- Lower half of the sealed housing of a 13.5 kg robotic mower; 8,000 a year.
- Datum: lawn under the drive axle; x left, y rear, z up, mm.
- Lid closes at z 164 on a 4 mm sponge cord, 14 screws.
- Gearmotor flanges: seats x ±154, spigots 55.4, axle y 0, z 123, screws ±31 along y, ±27 along z. Wheels push up 74 N each at x ±230: half the weight and 12% more.
- Caster stems turn at (±128, −390) in 22 x 6 bearings; outer faces z 140 and 182.
- Cutter passes the floor at (0, −195): hole 111, flat bellows lip round it. Its shield rises to z 95. Its guide is screwed to the floor: eight screws on a circle of 128 round the hole, and four at x −55 and 85, y −255 and −126.
- Two packs, 42 x 140 x 72, centred at x ±22.6, y 40.
- Board carrier: z 141, screws (±58, −42), (±58, 94).
- Charging socket: seat y −452, z 139, screws x ±41.
- Tail cover: seats y 131, x ±88, z 88 and 132.
- Front lift switches: screws (±50, −376), z 129.5. Boundary wire coils: screws (±106, −276), z 130.5.
- Hose jets, IP45.

The tub has to stay dry and stay in shape under the wheels. It is moulded in PP, which takes up no water, with 3 mm walls. The floor lies at z 118 over the cutter, 23 mm above the raised shield, and drops to 62 for the packs. The screw bosses under it end 10 mm above the shield, and the slope down to the packs passes the shield's rear edge at about 5 mm.

Each wheel puts 74 N x 76 mm = 5.6 Nm on its seat. Webs tie the screw bosses to the seat's ring. Bulkheads, 3.4 mm thick at the foot, run on to the carrier's columns and between the front two, so the O-ring faces stay flat.

The rim's groove is 3 mm deep and squeezes the cord by a quarter. The screws stand in ears outside it, so their holes can't leak inward. The caster towers also stand outside, on ribbed arms, with 36 mm between bearing centres. A round rib keeps the floor flat at the bellows. Slides form the seats in the side, front and rear walls.

The part in CadQuery (millimetres):

```python
"""Tub."""

import math
import cadquery as cq

WALL = 3
BIG_PILOT = 3.3
BIG_BOSS = 9
SMALL_PILOT = 2.3
SMALL_BOSS = 6.6
DRAFT, PIN_DRAFT, PIN_SEAT = 1, 0.6, 9.5  # a core pin is straight for the length of its seat
GRIP_FIT = 0.1  # interference of a pressed seat in a moulding
FAR = 400
AXLE_Z = 123
CASTER_X = 128
CASTER_Y = -390
TAIL_SCREWS = [(88, 88), (88, 132)]  # x, z
SEAM_Z, FLOOR_Z, SUMP_Z, SUMP_RAMP = 164, 118, 62, (-90, -38)
TUB_PLAN, TUB_CORNERS = [(76, -440), (76, -335), (142, -280), (142, 118)], [22, 30, 30, 40]
GROOVE = (5.1, 3)
LEDGE = (7.6, 6)
HOUSING_SCREWS = [(79, -443), (118, -317), (155, -245), (155, -160), (155, -75), (155, 70), (55, 131)]
BOSS_H = 16
SMALL_BOSS_H = 9.5
NOSE_TOP = 172
DECK_TOP = 207
CASTER_TOWER = (140, 182, 27.4)  # its ends, diameter
MOTOR_SEAT_X, MOTOR_RING, MOTOR_SCREWS = 154, (28.15, 32.6), [(y, z) for y in (-31, 31) for z in (-27, 27)]
SEAT_WEB, SOCKET_SPLAY = 3, 60  # thickness; how far round the socket's ring each boss's two webs reach
BULKHEAD = (138, 3.4)  # top, and thickness at the floor
SOCKET_Y, SOCKET_Z, SOCKET_RING, SOCKET_SCREW_X = -452, 139, (13.1, 17.4), 41
CARRIER_Z, CARRIER_SCREWS = 141, [(58, -42), (58, 94)]
PACK = (42, 140, 72)
PACK_X = 22.6
PACK_Y = 40
COMB_X, COMB_Y, COMB_Z = 124, (-235, -135), 140  # slotted ribs that hold the looms
POSTS = [(50, -392, NOSE_TOP), (125, 50, DECK_TOP)]
SLEEVE_L = 17.5
LIFT = 8
LIFT_MAGNET, LIFT_GAP, HOLDER_FLANGE, BOLT_HEAD, SWITCH_T = (10, 2), 5, (22, 2), 4, 4
SENSOR_REACH = 16
COIL_AT = (106, -276)
GEARBOX_D = 42
BEARING = (22, 6)
BEARING_SHOULDER = 20
DISC_Y = -195
CLAMP_SCREW_R = 64
CLAMP_SCREWS = 8
DRUM_FEET = [(-55, -60), (85, -60), (-55, 69), (85, 69)]
FLOOR_HOLE_R = 55.5
UP, DOWN = (0, 0, 1), (0, 0, -1)


def slope(degrees):
    return math.tan(math.radians(degrees))


def pair(places):
    return [(side * p[0], *p[1:]) for p in places for side in (1, -1)]


def polar(r, degrees):
    return r * math.cos(math.radians(degrees)), r * math.sin(math.radians(degrees))


def oblong(x0, x1, y0, y1):
    return [(x0, y0), (x1, y0), (x1, y1), (x0, y1)]


def whole(half):
    """The corners or radii of a symmetric plan, anticlockwise, from those of its +x side."""
    return list(half) + [(-p[0], p[1]) if isinstance(p, tuple) else p for p in half[::-1]]


def group(shapes):
    """Several solids on one stack."""
    return cq.Workplane("XY").newObject(list(shapes))


def ways(points, k):
    """The directions in which a line of points arrives at and leaves its point k."""
    return [(cq.Vector(points[i + 1]) - cq.Vector(points[i])).normalized() for i in (k - 1, k) if 0 <= i < len(points) - 1]


def beside(points, by):
    """A line of points in a plane, moved to its left."""
    moved = []
    for k, p in enumerate(points):
        normals = [cq.Vector(-w.y, w.x, 0) for w in ways(points, k)]
        n = sum(normals, cq.Vector())
        moved.append((cq.Vector(p) + n * (by / n.dot(normals[0]))).toTuple()[:2])
    return moved


def grown(points, by):
    """The corners of an anticlockwise outline, moved outward."""
    return beside([points[-1], *points, points[0]], -by)[1:-1]


def corner(a, b, c, radius):
    """Start, middle and end of the arc that rounds the corner b."""
    a, b, c = cq.Vector(a), cq.Vector(b), cq.Vector(c)
    u, v = (a - b).normalized(), (c - b).normalized()
    half = math.acos(u.dot(v)) / 2
    reach = radius / math.tan(half)
    middle = b + (u + v).normalized() * (radius / math.sin(half) - radius)
    return [p.toTuple()[:2] for p in (b + u * reach, middle, b + v * reach)]


def rounded(sketch, points, radii):
    """A closed wire through corners, each with its radius, drawn on a workplane."""
    for k, (p, r) in enumerate(zip(points, radii)):
        stops = corner(points[k - 1], p, points[(k + 1) % len(points)], r) if r else [p]
        sketch = sketch.lineTo(*stops[0]) if k else sketch.moveTo(*stops[0])
        if r:
            sketch = sketch.threePointArc(stops[1], stops[2])
    return sketch.close()


def drafted(points, radii, z0, z1, by=0.0, draft=DRAFT):
    """A rounded outline that stands on z0, grown by "by", and narrows toward z1."""
    radii = radii if isinstance(radii, (list, tuple)) else [radii] * len(points)
    turns = []
    for k, p in enumerate(points):
        before, after = cq.Vector(points[k - 1]), cq.Vector(points[(k + 1) % len(points)])
        turns.append(math.copysign(1, (cq.Vector(p) - before).cross(after - cq.Vector(p)).z))
    wires = []
    for z, g in ((z0, by), (z1, by - abs(z1 - z0) * slope(draft))):
        level = cq.Workplane("XY", origin=(0, 0, z))
        wires.append(rounded(level, grown(points, g), [r and max(r + g * t, 0.3) for r, t in zip(radii, turns)]).val())
    return cq.Solid.makeLoft(wires, True)


def peg(a, b, d, draft=0.0):
    """A round pin from a to b, d across at b; with draft it is thicker at its root a."""
    a, b = cq.Vector(a), cq.Vector(b)
    length = (b - a).Length
    if draft:
        return cq.Solid.makeCone(d / 2 + length * slope(draft), d / 2, length, a, b - a)
    return cq.Solid.makeCylinder(d / 2, length, a, b - a)


def turned(profile, mouth=(0, 0, 0), way=UP):
    """A profile (r, z) revolved about the line that leaves the mouth."""
    body = cq.Workplane("XZ").polyline(profile).close().revolve(360, (0, 0, 0), (0, 1, 0))
    return body.val().moved(cq.Location(cq.Plane(mouth, normal=way)))


def pilot(mouth, way, d, depth, seat=PIN_SEAT, draft=PIN_DRAFT):
    """A cored hole with a lead-in at its mouth."""
    wall = [(d / 2, seat), (d / 2 - (depth - seat) * slope(draft), depth)] if depth > seat + 1 else [(d / 2, depth)]
    return turned([(0, -0.5), (d / 2 + 0.9, -0.5), (d / 2, 0.4), *wall, (0, depth)], mouth, way)


def bearing_bore(mouth, way, depth):
    """A bearing's seat with its lead-in and shoulder, and the bore behind it."""
    (outside, width), r = BEARING, BEARING_SHOULDER / 2
    seat = (outside - GRIP_FIT) / 2
    profile = [(0, -0.5), (seat + 1, -0.5), (seat + 0.1, 0.4), (seat, width / 2 - 0.5), (seat, width), (r, width), (r - (depth - width) * slope(PIN_DRAFT), depth), (0, depth)]
    return turned(profile, mouth, way)


def rib(a, b, z0, z1, thickness, draft=PIN_DRAFT):
    """A rib from a to b in plan, rooted at z0."""
    return drafted(beside([a, b], -thickness / 2) + beside([a, b], thickness / 2)[::-1], 0, z0, z1, 0, draft)


def housing_plan(z0, z1, by, draft=DRAFT):
    """The housing's outline, grown by "by" at the seam, and narrowing away from it."""
    return drafted(whole(TUB_PLAN), whole(TUB_CORNERS), z0, z1, by + abs(z0 - SEAM_Z) * slope(draft), draft)


def tub_form(inset):
    floor = beside([(-460, FLOOR_Z), (SUMP_RAMP[0], FLOOR_Z), (SUMP_RAMP[1], SUMP_Z), (140, SUMP_Z)], inset)
    side_view = rounded(
        cq.Workplane("YZ", origin=(-FAR, 0, 0)),
        [*floor, (140, 200), (-460, 200)],
        [0, 20 + inset, 20 - inset, 0, 0, 0],
    ).extrude(2 * FAR)
    return (
        cq.Workplane(obj=housing_plan(SEAM_Z + 10, 40, -inset))
        .intersect(side_view)
        # the rim of the floor, without the lines that cross it at the ramp
        .edges()
        .filter(lambda e: e.BoundingBox().zmax < FLOOR_Z + inset + 0.1 and (abs(e.Center().x) > 1 or not -120 < e.Center().y < 0))
        .fillet(9 - inset)
        # hollow columns under the board carrier
        .cut(group(peg((x, y, 50), (x, y, CARRIER_Z - BOSS_H - WALL + inset), 9 + 2 * inset, 1.5) for x, y in pair(CARRIER_SCREWS)))
    )


def seat_ring(inner, outer, length, screws, splays=(0,)):
    """A ring that rises by length to z = 0, with a counterbore for an O-ring of 2 mm, and webs to the screws' bosses."""
    webs = [rib(polar(outer - 2, math.degrees(math.atan2(y, x)) + splay), (x, y), -length, -0.5, SEAT_WEB) for x, y in screws for splay in splays]
    return (
        cq.Workplane(obj=turned([(0, -length), (outer, -length), (outer - 0.2, 0), (0, 0)]))
        .union(group(webs))
        .cut(group([turned([(0, -length), (inner - 0.15, -length), (inner, -1.5), (inner + 2.65, -1.5), (inner + 2.7, 0), (0, 0)])]))
        .val()
    )


TUB_SIDE, TUB_FRONT, TUB_REAR = TUB_PLAN[-1][0], TUB_PLAN[0][1], TUB_PLAN[-1][1]
TAIL_SEAT = HOUSING_SCREWS[-1][1]

# The ways through the wall for the gearmotors and the charging leads.
tub_ports = [peg((s * (TUB_SIDE - 5), 0, AXLE_Z), (s * MOTOR_SEAT_X, 0, AXLE_Z), GEARBOX_D + 10) for s in (1, -1)]
tub_ports.append(peg((0, TUB_FRONT + 5, SOCKET_Z), (0, SOCKET_Y, SOCKET_Z), 22))

# Mouth and inward direction of each boss that stands out of the tub's walls.
level_bosses = (
    [((s * MOTOR_SEAT_X, y, AXLE_Z + z), (-s, 0, 0)) for s in (1, -1) for y, z in MOTOR_SCREWS]
    + [((x, SOCKET_Y, SOCKET_Z), (0, 1, 0)) for x in (SOCKET_SCREW_X, -SOCKET_SCREW_X)]
    + [((x, TAIL_SEAT, z), (0, -1, 0)) for x, z in pair(TAIL_SCREWS)]
)


def bulkheads(within):
    """Walls from the gearmotors' seats to the carrier's columns, and between the front two: they carry the wheels' moment across the tub."""
    (top, thick), seats = BULKHEAD, [(TUB_SIDE, side * MOTOR_SCREWS[-1][0]) for side in (-1, 1)]
    lines = [*zip(pair(seats), pair(CARRIER_SCREWS)), pair(CARRIER_SCREWS[:1])]
    return [rib(a, b, SUMP_Z, top, thick).intersect(within) for a, b in lines]


def lugs(z0, z1):
    """Ears outside the seal for the housing's screws, widest at z0."""
    return [drafted(oblong(x - 6.7, x + 6.7, y - 6.7, y + 6.7), 4.5, z0, z1) for x, y in pair(HOUSING_SCREWS)]


PLUNGER_END = -SLEEVE_L - LIFT
LIFT_MAGNET_Z = PLUNGER_END - HOLDER_FLANGE[1] - BOLT_HEAD - LIFT_MAGNET[1]
LIFT_SENSORS = [(x, y + SENSOR_REACH, z + LIFT_MAGNET_Z - LIFT_GAP - SWITCH_T) for x, y, z in pair(POSTS)]  # screws of the lift switches under the cover's four posts; the front two stand on the tub
COIL_SCREWS = [(x, y, FLOOR_Z + WALL + SMALL_BOSS_H) for x, y in pair([COIL_AT])]
CLAMP_RING = [polar(CLAMP_SCREW_R, (k + 0.5) * 360 / CLAMP_SCREWS) for k in range(CLAMP_SCREWS)]


def make_tub():
    floor, (tower_z, tower_top, tower_d) = FLOOR_Z + WALL, CASTER_TOWER
    mid_wall = tub_form(WALL / 2).val()

    tub = (
        tub_form(0)
        .union(group([housing_plan(SEAM_Z, SEAM_Z - LEDGE[1], LEDGE[0])]))
        .union(group(lugs(SEAM_Z, SEAM_Z - WALL)))
    )
    for side in (1, -1):  # ribbed caster arms
        tower = (side * CASTER_X, CASTER_Y)
        roots = [(side * x, y) for x, y in ((TUB_PLAN[0][0] - 2, -418), (TUB_PLAN[0][0] - 2, CASTER_Y), (TUB_PLAN[0][0] - 2, -358), (103, -312))]
        arm = [(side * x, y) for x, y in ((70, -428), (CASTER_X + 17, CASTER_Y - 16), (CASTER_X + 17, CASTER_Y + 9), (104, -305), (70, -330))]
        motor_seat = cq.Location(cq.Plane((side * MOTOR_SEAT_X, 0, AXLE_Z), (0, 1, 0), (side, 0, 0)))
        tub = (
            tub.union(group([drafted(arm[::side], [0, 10, 10, 0, 0][::side], SEAM_Z, SEAM_Z - WALL)]))
            .union(group([peg((*tower, SEAM_Z), (*tower, tower_z), tower_d, 0.6)]))
            .union(group(rib(root, tower, SEAM_Z - 1, tower_z + 2, 2.6) for root in roots))
            .union(group([seat_ring(*MOTOR_RING, 14, MOTOR_SCREWS).moved(motor_seat)]))
        )
    socket = cq.Location(cq.Plane((0, SOCKET_Y, SOCKET_Z), (1, 0, 0), (0, -1, 0)))
    socket_ring = seat_ring(*SOCKET_RING, 18, pair([(SOCKET_SCREW_X, 0)]), (SOCKET_SPLAY, -SOCKET_SPLAY))
    tub = (
        tub.union(group([socket_ring.moved(socket)]))
        .union(group(peg(cq.Vector(mouth) + cq.Vector(way) * 16, mouth, BIG_BOSS - 0.6, DRAFT) for mouth, way in level_bosses))
        .union(group(peg((x, y, SEAM_Z - 1), (x, y, SEAM_Z - BOSS_H), BIG_BOSS - 0.6, DRAFT) for x, y in pair(HOUSING_SCREWS)))
        .union(group(peg((x, DISC_Y + y, floor - 1), (x, DISC_Y + y, floor - BOSS_H), BIG_BOSS - 0.6, DRAFT) for x, y in DRUM_FEET + CLAMP_RING))
    )
    bellows_rim = [(FLOOR_HOLE_R + 2.8, -1), (FLOOR_HOLE_R + 5.6, -1), (FLOOR_HOLE_R + 5.4, 1 - BOSS_H), (FLOOR_HOLE_R + 3, 1 - BOSS_H)]
    tub = tub.union(group([turned(bellows_rim, (0, DISC_Y, floor))]))  # keeps the bellows' seat flat

    groove = housing_plan(SEAM_Z, SEAM_Z - GROOVE[1], GROOVE[0] + 0.03).cut(housing_plan(SEAM_Z + 1, SEAM_Z - GROOVE[1] - 1, -0.06, -DRAFT))
    tub = (
        tub.cut(tub_form(WALL))
        .cut(cq.Workplane("XY", origin=(0, 0, SEAM_Z)).box(2 * FAR, 3 * FAR, FAR, centered=(True, True, False)))
        .cut(group([groove]))
    )

    tub = (
        tub.union(group(peg((x, y, CARRIER_Z - BOSS_H - 1), (x, y, CARRIER_Z), BIG_BOSS - 0.6, DRAFT) for x, y in pair(CARRIER_SCREWS)))
        .union(group(bulkheads(mid_wall)))
        .union(group(peg((x, y, floor - 1), (x, y, z), SMALL_BOSS, DRAFT) for x, y, z in LIFT_SENSORS[:2] + COIL_SCREWS))
        .union(group(peg((x, CASTER_Y, SEAM_Z), (x, CASTER_Y, tower_top), tower_d, 0.6) for x in (CASTER_X, -CASTER_X)))
    )

    # cradle of the packs
    front, rear, edge = PACK_Y - PACK[1] / 2 - 1.6, PACK_Y + PACK[1] / 2 + 1.6, PACK_X + PACK[0] / 2 + 1.6
    cradle = [((x, -20), (x, 78)) for x in (-edge, 0, edge)] + [((x - 12, front), (x + 12, front)) for x in (PACK_X, -PACK_X)]
    tub = (
        tub.union(group(rib(a, b, SUMP_Z + 1.5, SUMP_Z + 20, 2.2) for a, b in cradle))
        .union(group(rib((x, rear - 1.1), (x, TUB_REAR - 3), SUMP_Z + 4, SUMP_Z + 40, 2.4) for x in (PACK_X, -PACK_X)))
    )

    for x, y in pair([(COMB_X, y) for y in COMB_Y]):
        comb = rib((x - math.copysign(8, x), y), (math.copysign(TUB_SIDE, x), y), floor - 1, SEAM_Z - 1, 2.6).intersect(mid_wall)
        slot = drafted(oblong(x - 1.3, x + 1.3, y - 3, y + 3), 0, COMB_Z, SEAM_Z, 0, -DRAFT)
        tub = tub.union(group([comb.cut(slot)]))

    return (
        tub.cut(group([*tub_ports, peg((0, DISC_Y, FLOOR_Z - 1), (0, DISC_Y, floor + 1), 2 * FLOOR_HOLE_R)]))
        .cut(group(pilot(mouth, way, BIG_PILOT, 13.2) for mouth, way in level_bosses))
        .cut(group(pilot((x, y, SEAM_Z), DOWN, BIG_PILOT, BOSS_H - 2) for x, y in pair(HOUSING_SCREWS)))
        .cut(group(pilot((x, DISC_Y + y, floor), DOWN, BIG_PILOT, BOSS_H - 2) for x, y in DRUM_FEET + CLAMP_RING))
        .cut(group(pilot((x, y, CARRIER_Z), DOWN, BIG_PILOT, BOSS_H + 0.5) for x, y in pair(CARRIER_SCREWS)))
        .cut(group(pilot((x, y, z), DOWN, SMALL_PILOT, z - floor + 0.5) for x, y, z in LIFT_SENSORS[:2] + COIL_SCREWS))
        .cut(group(bearing_bore((x, CASTER_Y, z), way, (tower_top - tower_z) / 2) for x in (CASTER_X, -CASTER_X) for z, way in ((tower_top, DOWN), (tower_z, UP))))
    )


result = make_tub()
```
